Middle housing of a 2 kW servo motor, 10,000 a year. It holds the stator and joins two end castings. Datum: front face on the axis, z = 0; rear face z = 110.

- Stator: steel, 120.18 mm across, z = 22 to 100; 30 N m peak. The housing reaches 90 °C.
- End spigots: front 117.94 mm, rear 119.97 mm, both 6 long.
- Each end: four M5 screws, at (36, 59) and every 90° from there.
- Rear: 3 mm locating pin at (-57, -36), standing 6 out.
- Connector box on +X: seat at x = 64.5 from z = 79; M3 screws at y = 5.1 and 36.9, z = 84.6, reaching 4.1 deep. M4 earth screw at y = 29.5, z = 92.
- Leads enter the box at y = 21 through a gap 17 wide, from z = 104 to the rear face.

Stay within 130 mm square. Screw heads 13 mm across, on a 145 mm circle at 45°, must pass alongside.

The outside can be the same all along, so I extrude it in 6063-T6, which conducts heat well and needs no draft. The section is a cross with 85 mm wide arms on a 131 mm circle. The arms give the M5 threads metal, and the hollows leave 7 mm for heads of 6.5 mm radius.

The bore is 120 mm, 0.18 under the stator. At 160 °C it opens by 0.39 mm, so the stack drops in. It stops on a step at z = 22, where the bore narrows to 118 mm for the front spigot.

Milling the box seat to x = 64.5 leaves a 4.5 mm wall at its thinnest. The M3 hole at y = 5.1 therefore breaks through into the bore. The stack closes it, and the screw ends short of the stack. The lead notch is open to the rear, so leads can be laid in from behind. M5 threads are 13 mm deep.

The model, in FreeCAD:

```python
"""Frame, with z = 0 on its front face. Sizes that end in _AT count from the motor's mounting face, FLANGE_T further forward."""

import math
import FreeCAD as App
import Part
from FreeCAD import Vector

LEAD_IN = 0.5
SQUARE = 130
FLANGE_T = 12
FRAME_L, ARM_W, WAIST_D, ARM_R, WAIST_R = 110, 85, 131, 4, 5
TIE_X, TIE_Y = 36, 59  # four M5 in a pinwheel, at each end
TIE_THREAD, TIE_DRILL = 13, 16
STATOR_D = 120
FRONT_BORE_D = 118
BRACKET_PIN, BRACKET_PIN_PLACE, BRACKET_PIN_PROUD = (3, 12), (-57, -36), 6  # clocks the bracket, which is the rear casting, so that the box's seat is level
BRACKET_AT = FLANGE_T + FRAME_L
WINDOW_W, WINDOW_H, WINDOW_R, WINDOW_DEPTH = 17, 6, 3.5, 17  # for the phase leads: a notch each side of the seam, so that the bracket goes on over them
BOX = 41
BOX_AT = 112.5
BOX_Y = 21
BOX_HOLES = 31.75
BOX_SEAT_CUT, BOX_SEAT_AT = 0.5, 91  # frame and bracket are both milled to one height over their bores
FRAME_BOX_THREAD = 6.5
FRAME_BOX_DRILL = 7.5
EARTH_Y = 29.5
EARTH_AT = 104
EARTH_THREAD = 8.5
EARTH_DRILL = 9.5
BOX_SEAT_X = SQUARE / 2 - BOX_SEAT_CUT
STACK_AT = 34


def lean(depth, angle):
    """How far a wall with that draft moves over a depth."""
    return depth * math.tan(math.radians(angle))


def square_pattern(side, x=0, y=0):
    return [(x + u * side / 2, y + v * side / 2) for u, v in ((1, 1), (-1, 1), (-1, -1), (1, -1))]


TIE_HOLES = [(TIE_X, TIE_Y), (-TIE_Y, TIE_X), (-TIE_X, -TIE_Y), (TIE_Y, -TIE_X)]
BOX_SCREWS = square_pattern(BOX_HOLES, BOX_Y, BOX_AT)  # (Y, Z)
FRAME_BOX_HOLES = [(y, z - FLANGE_T) for y, z in BOX_SCREWS if z < BRACKET_AT]


def section(corners):
    """Half of a round piece, to be revolved about Z."""
    points = [Vector(x, 0, z) for x, z in corners]
    return Part.Face(Part.makePolygon(points + points[:1]))


def turned(corners):
    return section(corners).revolve(Vector(0, 0, 0), Vector(0, 0, 1), 360)


def blind_hole(diameter, depth, drill=None, drill_depth=None):
    """A drilled hole that goes down from z = 0, tapped to a depth if a smaller drill is given."""
    r, end = (drill or diameter) / 2, drill_depth or depth
    step = [(diameter / 2, -depth), (r, -depth)] if drill else []
    return turned([(0, 1), (diameter / 2, 1), *step, (r, -end), (0, -end - lean(r, 20))])


def tap_drill(thread):
    return {2.5: 2.05, 3: 2.5, 4: 3.3, 5: 4.2, 6: 5, 8: 6.8}[thread]


def tapped_hole(thread, depth, drill_depth):
    return blind_hole(thread, depth, tap_drill(thread), drill_depth)


def frame_outline():
    half, arm, waist = SQUARE / 2, ARM_W / 2, WAIST_D / 2
    diagonal = math.sqrt(0.5)

    # rounded corner of an arm
    c1 = Vector(half, arm - ARM_R, 0)
    c2 = Vector(half - ARM_R * (1 - diagonal), arm - ARM_R * (1 - diagonal), 0)
    c3 = Vector(half - ARM_R, arm, 0)

    # hollow between the arm and the round waist
    hy = arm + WAIST_R
    centre = Vector(math.sqrt((waist + WAIST_R) ** 2 - hy ** 2), hy, 0)
    h1 = centre - Vector(0, WAIST_R, 0)
    h3 = centre * (waist / (waist + WAIST_R))
    middle = (h1 - centre) + (h3 - centre)
    h2 = centre + middle * (WAIST_R / middle.Length)

    def swap(p):
        return Vector(p.y, p.x, 0)

    quarter = [
        (Vector(half, -arm + ARM_R, 0), c1),
        (c1, c2, c3),
        (c3, h1),
        (h1, h2, h3),
        (h3, Vector(waist * diagonal, waist * diagonal, 0), swap(h3)),
        (swap(h3), swap(h2), swap(h1)),
        (swap(h1), swap(c3)),
        (swap(c3), swap(c2), swap(c1)),
    ]
    edges = []
    for cos, sin in ((1, 0), (0, 1), (-1, 0), (0, -1)):
        for points in quarter:
            points = [Vector(cos * p.x - sin * p.y, sin * p.x + cos * p.y, 0) for p in points]
            curve = Part.Arc(*points) if len(points) == 3 else Part.LineSegment(*points)
            edges.append(curve.toShape())
    return Part.Face(Part.Wire(edges))


FRAME_BORE = [(STATOR_D / 2 + LEAD_IN, FRAME_L), (STATOR_D / 2, FRAME_L - 2 * LEAD_IN), (STATOR_D / 2, STACK_AT - FLANGE_T),
              (FRONT_BORE_D / 2, STACK_AT - FLANGE_T), (FRONT_BORE_D / 2, 2 * LEAD_IN), (FRONT_BORE_D / 2 + LEAD_IN, 0)]


def box_seat(seam):
    """What is milled from the side of frame and bracket, whose seam lies at that height."""
    return Part.makeBox(2, SQUARE, 2 * BOX, Vector(BOX_SEAT_X, -SQUARE / 2, seam + BOX_SEAT_AT - BRACKET_AT))


def lead_notch(end, way):
    """A notch in the box's seat that is open one way along Z and ends at that height."""
    notch = Part.makeBox(WINDOW_DEPTH, WINDOW_W, 4 * WINDOW_H,
                         Vector(BOX_SEAT_X - WINDOW_DEPTH, BOX_Y - WINDOW_W / 2, end + (way - 1) * 2 * WINDOW_H))
    return notch.makeFillet(WINDOW_R, [e for e in notch.Edges if e.BoundBox.XLength > WINDOW_DEPTH / 2])


def placed(shape, x, y, z, rotation=App.Rotation()):
    return shape.transformed(App.Placement(Vector(x, y, z), rotation).toMatrix())


frame = frame_outline().extrude(Vector(0, 0, FRAME_L))
frame = frame.cut(turned([(0, 0), (0, FRAME_L), *FRAME_BORE]))
frame = frame.cut(box_seat(FRAME_L)).cut(lead_notch(FRAME_L - WINDOW_H, 1))

tie_hole = tapped_hole(5, TIE_THREAD, TIE_DRILL)
box_hole = tapped_hole(3, FRAME_BOX_THREAD, FRAME_BOX_DRILL)
earth_hole = tapped_hole(4, EARTH_THREAD, EARTH_DRILL)
pin_hole = blind_hole(BRACKET_PIN[0], BRACKET_PIN[1] - BRACKET_PIN_PROUD)

FROM_FRONT = App.Rotation(Vector(1, 0, 0), 180)
FROM_SIDE = App.Rotation(Vector(0, 1, 0), 90)  # the seat of the connector box

holes = [placed(tie_hole, x, y, FRAME_L) for x, y in TIE_HOLES]
holes += [placed(tie_hole, x, y, 0, FROM_FRONT) for x, y in TIE_HOLES]
holes.append(placed(pin_hole, *BRACKET_PIN_PLACE, FRAME_L))
holes += [placed(box_hole, BOX_SEAT_X, y, z, FROM_SIDE) for y, z in FRAME_BOX_HOLES]
holes.append(placed(earth_hole, BOX_SEAT_X, EARTH_Y, EARTH_AT - FLANGE_T, FROM_SIDE))
for hole in holes:
    frame = frame.cut(hole)

result = frame
Part.show(result)
```
